A robot that cleans barn alleys is steered by a keel running in a floor groove. A coil spring at each end presses the keel down, and this part is the spring's upper abutment.

Datum: the spring's axis, which is upright, and the spring's upper end.

- Spring: 32 mm outside, 25 mm inside. It must stay centred.
- Load: 300 N upward with the keel raised, 120 N with it down.
- The keel's own tongue comes up inside the spring to 16 mm below its upper end.
- The seat is held by a steel bracket whose upright face is 24 mm from the axis, flat for 45 mm to each side, and ends 8 mm above the spring.
- A beam crosses 18 mm above the spring's end.
- Constantly splashed with slurry.
- 240 a year.

A flat tongue welded to the bracket's face is enough here. 300 N at 24 mm is 7 N m, and a root 76 mm wide and 8 mm thick takes it with about 9 MPa. The 8 mm bring the seat's top level with the bracket's top edge.

To centre the spring I tap an M12 hole on its axis and put in a short socket screw from below. The 18 mm head stands inside the coil and is 12 mm high, so the keel's tongue still has 4 mm to spare. That saves turning a spigot, and the screw can be replaced.

The plate is laser-cut from S235 and tapers from 76 to 44 mm towards the outer end, where the corners are rounded to 12 mm.

CAD program (CadQuery, mm):

```python
"""Spring seat. The spring's axis is the origin."""

import cadquery as cq

CHANNEL_T = 8
KEEL_SPRING_OFF = 24

result = (
    cq.Workplane("XY")
    .polyline([(-38, -KEEL_SPRING_OFF), (38, -KEEL_SPRING_OFF), (22, 20), (-22, 20)])
    .close()
    .extrude(CHANNEL_T)
    .edges("|Z")
    .edges(">Y")
    .fillet(12)
    .faces(">Z")
    .workplane(origin=(0, 0, 0))
    .hole(12)
)
```
